Two of these uprights, 128 mm apart, join the waist to the shoulders in a humanoid's trunk. Datum: the waist axis (y 0, back positive) on the base plate's top (z 0).

- Base plate: M4 from below at y −40, 0, 40; it reaches to y ±58.
- Shelf at z 304: M4 from above at y −60, 7, 60.
- Front panel at y −70: M4 at z 90, 184, 284.
- Battery and door at y 70: M4 at z 114, 224; M3 at z 94, 259.
- Battery tray, inside: M4 at y ±50, z 86.
- Outside, M3: computer, on an 88 mm square about (−5, 210); sensor at (−50, 106) and (−12, 106); covers at (−6, 137), (33, 64), (−23, 11).
- Leads cross at (9 to 35, 76) and (−15, 276).
- Load: 1.4 kN fore and aft from the waist's twist, and half of 80 kg when hoisted.
- 60 a year; low mass matters.

Nearly every neighbour meets this part on an edge or a flat face, so a flat plate does the job, milled from 6061. It is 8 mm thick, which leaves 2 mm on each side of an M4 thread in its edge. All holes in the face go right through, so one plate serves left and right.

The foot is 104 mm wide, to stand on the base plate, and the plate widens to 140 above it.

Pockets take out mass. The largest is a cross: its arms reach between the computer's four screws and leave metal at each. It also passes the upper lead, and a slot passes the lower one. Beside the cross, the front column is 18 mm wide and 64 high. With half of the 1.4 kN it bends to 700 × 32 / (8 × 18² / 6) = 52 MPa, and stays under 100 where an edge thread cuts in. This alloy yields at about 275.

The part in build123d (millimetres):

```python
"""Side plate, drawn about x = 0; the same plate stands on both sides. The brief's datum lies at y = 15, z = 986 here."""

import math
from build123d import *

WAIST_Y = 15
CLEAR = {2: 2.4, 2.5: 2.9, 3: 3.4, 4: 4.5, 5: 5.5, 6: 6.6, 8: 9}  # ISO 273
FRAME = 8
SIDE_FRONT = -55
SIDE_BACK = 85
BASE_TOP = 986
TRAY_TOP = 1076
SHELF_Z = 1290
TRAY = 8
BASE_SCREWS, SHELF_SCREWS, TRAY_SCREWS = (-25, 15, 55), (-45, 22, 75), (-35, 65)  # along y
CHEST_SCREWS, BATTERY_SCREWS, DOOR_SCREWS = (1076, 1170, 1270), (1100, 1210), (1080, 1245)  # along z
FLANK_POSTS = ((9, 1123), (48, 1050))
BELT_POST = (-8, 997)
COMPUTER_AT = (10, 1196)
COMPUTER_HOLES = ((-44, -44), (44, 44), (-44, 44), (44, -44))
SENSOR_AT, SENSOR_HOLES = (-16, 1092), ((-19, 0), (19, 0))
XY = Plane.XY  # sketch (x, y), depth z
YZ = Plane.YZ  # sketch (y, z), depth x
XZ = Plane.XZ  # sketch (x, z), depth -y


def outline(*corners):
    """A polygon whose corners (u, v, radius) are rounded."""
    points, runs = [Vector(c[0], c[1]) for c in corners], []
    for k, corner in enumerate(corners):
        p, r = points[k], corner[2] if len(corner) > 2 else 0
        a, b = (points[k - 1] - p).normalized(), (points[(k + 1) % len(points)] - p).normalized()
        half = math.radians(a.get_angle(b)) / 2
        runs.append([p + a * (r / math.tan(half)), p + (a + b).normalized() * (r / math.sin(half) - r), p + b * (r / math.tan(half))] if r else [p])
    edges = []
    for run, following in zip(runs, runs[1:] + runs[:1]):
        if len(run) > 1:
            edges.append(Edge.make_three_point_arc(*run))
        if (following[0] - run[-1]).length > 1e-6:
            edges.append(Edge.make_line(run[-1], following[0]))
    return Face(Wire(edges))


def rect(u0, u1, v0, v1, r=0):
    return outline((u0, v0, r), (u1, v0, r), (u1, v1, r), (u0, v1, r))


def belt(*wheels):
    """The outline of a belt round circles (u, v, radius), counter-clockwise; a negative radius is a hollow."""
    spans = []
    for a, b in zip(wheels, wheels[1:] + wheels[:1]):
        way = Vector(b[0] - a[0], b[1] - a[1])
        out = way.normalized().rotate(Axis.Z, -math.degrees(math.acos((a[2] - b[2]) / way.length)))
        spans.append((Vector(a[:2]) + out * a[2], Vector(b[:2]) + out * b[2], out))
    edges = []
    for before, span, wheel in zip(spans[-1:] + spans, spans, wheels):
        if wheel[2] and (span[0] - before[1]).length > 1e-6:
            edges.append(Edge.make_tangent_arc(before[1], before[1] - before[0], span[0]))
        edges.append(Edge.make_line(span[0], span[1]))
    return Face(Wire(edges))


def slot(a, b, width):
    return belt((*a, width / 2), (*b, width / 2))


def prism(plane, start, end, sketch):
    return Solid.extrude(plane.offset(start) * sketch, plane.z_dir * (end - start))


def pad(plane, start, end, *sketches):
    """Extrudes sketches between two depths."""
    add([prism(plane, start, end, s) for s in sketches])


def pocket(plane, start, end, *sketches):
    add([prism(plane, start, end, s) for s in sketches], mode=Mode.SUBTRACT)


def turned(*corners):
    """The solid of a half section (diameter, z, chamfer) about z."""
    points, run = [Vector(c[0] / 2, 0, c[1]) for c in corners], []
    for k, corner in enumerate(corners):
        p, c = points[k], corner[2] if len(corner) > 2 else 0
        run += [p + (q - p).normalized() * c for q in (points[k - 1], points[(k + 1) % len(points)])] if c else [p]
    return Solid.revolve(Face(Wire.make_polygon(run)), 360, Axis.Z)


def holes(plane, start, end, d, points=((0, 0),), lead=0, head=None):
    """Holes from one depth to another. lead: a chamfer at the mouth; head: a counterbore (diameter, depth)."""
    way = math.copysign(1, end - start)
    mouth = [(head[0], start), (head[0], start + way * head[1]), (d, start + way * head[1])] if head else [(d + 2 * lead, start), (d, start + way * lead)] if lead else [(d, start)]
    tool = turned((0, start), *mouth, (d, end), (0, end))
    add([plane.location * Pos(*p) * tool for p in points], mode=Mode.SUBTRACT)


def shifted(points, centre):
    return [(u + centre[0], v + centre[1]) for u, v in points]


t = FRAME / 2
with BuildPart() as piece:
    pad(YZ, -t, t, outline((WAIST_Y - 52, BASE_TOP), (WAIST_Y + 52, BASE_TOP), (SIDE_BACK, TRAY_TOP - 32, 20), (SIDE_BACK, SHELF_Z), (SIDE_FRONT, SHELF_Z), (SIDE_FRONT, TRAY_TOP - 32, 20)))
    pocket(YZ, -t, t, rect(8, 64, 1012, 1042, 9), rect(-28, -4, 1014, 1060, 9), rect(22, 64, 1086, 1116, 9), rect(-42, -2, 1106, 1130, 9), rect(-22, 42, 1140, 1268, 12))
    pocket(YZ, -t, t, rect(-37, 66, 1164, 1228, 12))
    pocket(YZ, -t, t, slot((24, 1062), (50, 1062), 13))  # way of the leg's lead
    holes(XY, BASE_TOP, BASE_TOP + 14, 4, [(0, y) for y in BASE_SCREWS])  # M4
    holes(XY, SHELF_Z, SHELF_Z - 14, 4, [(0, y) for y in SHELF_SCREWS])  # M4
    holes(XZ, -SIDE_FRONT, -SIDE_FRONT - 13, 4, [(0, z) for z in CHEST_SCREWS])  # M4
    holes(XZ, -SIDE_BACK, 13 - SIDE_BACK, 4, [(0, z) for z in BATTERY_SCREWS])  # M4
    holes(XZ, -SIDE_BACK, 10 - SIDE_BACK, 3, [(0, z) for z in DOOR_SCREWS])  # M3
    holes(YZ, t, -t, CLEAR[4], [(y, TRAY_TOP - TRAY / 2) for y in TRAY_SCREWS])
    holes(YZ, t, -t, 3, [*FLANK_POSTS, BELT_POST, *shifted(COMPUTER_HOLES, COMPUTER_AT), *shifted(SENSOR_HOLES, SENSOR_AT)])  # M3

result = piece.part
```
